A gas valve on a grill sits astride its supply pipe and takes propane through a hole in the pipe's wall. This part seals that joint. Everything is centred on the pipe's axis.

- Pipe: 16 mm outside diameter, 1.2 mm wall, with a 6.5 mm hole facing the valve.
- Valve: a half-round cradle of 20 mm diameter, 12 mm wide along the pipe, with a 4 mm gas passage in line with the hole.
- A clamp pulls the pipe in until metal meets metal, so the gap stays at 2 mm.
- Propane at 2.74 kPa, outdoors, in the warmth behind a control panel.
- It must not shift while the valve is being clamped on.
- Needed: 300,000 a year.

Since the clamp closes on metal, the gap is known and the rubber's thickness alone sets the squeeze. A wall of 2.6 mm in a 2 mm gap is pressed by 23%, enough to seal without crushing the rubber.

The part is a saddle moulded in FKM, which resists propane and warmth. It is 12 mm wide and fills the cradle. Its two edges stop 3 mm short of the pipe's centre plane.

A round spigot of 6.4 mm stands up from the middle and enters the pipe's hole. It holds the saddle in place while the clamp is tightened and keeps the 4 mm gas bore in line with the pipe's hole. The pipe is wider than the free saddle and first rests on the saddle's edges, 1.3 mm from home, where a spigot 0.9 mm tall would be only 0.2 mm into the hole, too little to hold the saddle. So the spigot stands 2.4 mm above the saddle. It starts 1.7 mm deep, and ends 1.8 mm inside the pipe's 13.6 mm bore, which leaves the gas ample room.

Nothing on the saddle enters the valve's passage. The saddle is set flush with the cradle's sides, and the valve is held facing the pipe's hole until the clamp is tight.

CAD program (FreeCAD, mm):

```python
"""Gasket."""

import FreeCAD as App
import Part
from FreeCAD import Vector

BODY_W = 12
GAS_D = 4
PIPE_HOLE = 6.5
CRADLE_D = 20
GASKET_T = 2.6
GASKET_LIP = 3

start = Vector(-BODY_W / 2, 0, 0)
along_x = Vector(1, 0, 0)
ring = Part.makeCylinder(CRADLE_D / 2, BODY_W, start, along_x).cut(
    Part.makeCylinder(CRADLE_D / 2 - GASKET_T, BODY_W, start, along_x)
)
above_lip = Part.makeBox(
    2 * BODY_W, 2 * CRADLE_D, CRADLE_D, Vector(-BODY_W, -CRADLE_D, -GASKET_LIP)
)
spigot = Part.makeCylinder(
    (PIPE_HOLE - 0.1) / 2,
    4,  # it is in the pipe's hole before the pipe meets the saddle's edges
    Vector(0, 0, 1 - CRADLE_D / 2),
)
gas_hole = Part.makeCylinder(GAS_D / 2, CRADLE_D, Vector(0, 0, -CRADLE_D))

result = ring.cut(above_lip).fuse(spigot).cut(gas_hole).removeSplitter()
Part.show(result)
```
